- Side wall of a box that brings a flat service hatch out from a conical steel drum.
- Datum: the drum's upright axis at floor level, and the hatch's centre plane through it.
- The wall stands parallel to that plane. The box's roof and sill end against it, 227 mm from the plane, and the box runs from 127 to 467 mm above the floor.
- At the front, the hatch cover's rear face lies 530 mm from the axis.
- At the back is the drum, whose outside radius falls evenly from 514.7 mm at the lower height to 471.4 mm at the upper one.
- It also carries a small screw lug at mid-height and its share of a 4 kg cover.
- Six a year.

A flat plate is enough for a 4 kg cover, so I use 4 mm S235, laser-cut and welded to the drum, roof and sill.

The front edge is upright and 340 mm high. The back edge follows the drum: the cheek is 68 mm deep at the bottom and 117 mm at the top. A flat plane cuts a cone in a slight curve, but over this height the curve bows only 0.15 mm from a straight line. I therefore keep the edge straight and set it back by 0.15 mm, so that a sharp edge would touch the wall at mid-height and stand 0.15 mm off it at both ends. Breaking the edge by 0.3 mm adds about 0.15 mm all along: the gap is then 0.15 mm at mid-height and 0.3 mm at the ends, which the weld bridges.

The drum curves away from the cheek's outer face, which opens a gap of about 2 mm there for the weld. There are no holes, because the screw lug is welded on. A plain outline lets the same plate serve on either side of the box.

The part in FreeCAD (millimetres):

```python
"""Hatch cheek, drawn lying flat.

X = 0 is the drum's axis, with the hatch toward -X; Y is the height above the floor.
Z is only the plate's thickness, from one face: the distance from the hatch's centre plane is left out.
"""

from math import radians, sqrt, tan
import FreeCAD as App
import Part
from FreeCAD import Vector

DRUM_FOOT_R = 525
DRUM_FOOT_Z = 46
DRUM_LEAN = 7.25
HATCH_FACE = 535
HATCH_W = 468
HATCH_H = 346
HATCH_Z = 297
HATCH_T = 5
BOX_T = 4
BOX_INSET = 3
EDGE_BREAK = 0.3  # on cut edges that a hand can reach


def tand(angle):
    return tan(radians(angle))


def break_edges(piece):
    """Breaks the edges of both sides of a flat piece."""
    level = [e for e in piece.Edges if abs(e.Vertexes[0].Z - e.Vertexes[-1].Z) < 1e-6]
    return piece.makeChamfer(EDGE_BREAK, level)


def outline(*points):
    """A face through the points (x, y)."""
    corners = [Vector(x, y, 0) for x, y in points]
    return Part.Face(Part.makePolygon(corners + corners[:1]))


BOX_HALF, BOX_FRONT = HATCH_W / 2 - BOX_INSET, HATCH_FACE - HATCH_T
BOX_ZS = (HATCH_Z - HATCH_H / 2 + BOX_INSET, HATCH_Z + HATCH_H / 2 - BOX_INSET)


def drum_radius(z):
    return DRUM_FOOT_R - (z - DRUM_FOOT_Z) * tand(DRUM_LEAN)


def make_hatch_cheek():
    back = [sqrt(drum_radius(z) ** 2 - (BOX_HALF - BOX_T) ** 2) + 0.15 for z in BOX_ZS]
    face = outline((-BOX_FRONT, BOX_ZS[0]), (-back[0], BOX_ZS[0]), (-back[1], BOX_ZS[1]), (-BOX_FRONT, BOX_ZS[1]))
    cheek = face.extrude(Vector(0, 0, BOX_T))
    return break_edges(cheek)


result = make_hatch_cheek()
Part.show(result)
```
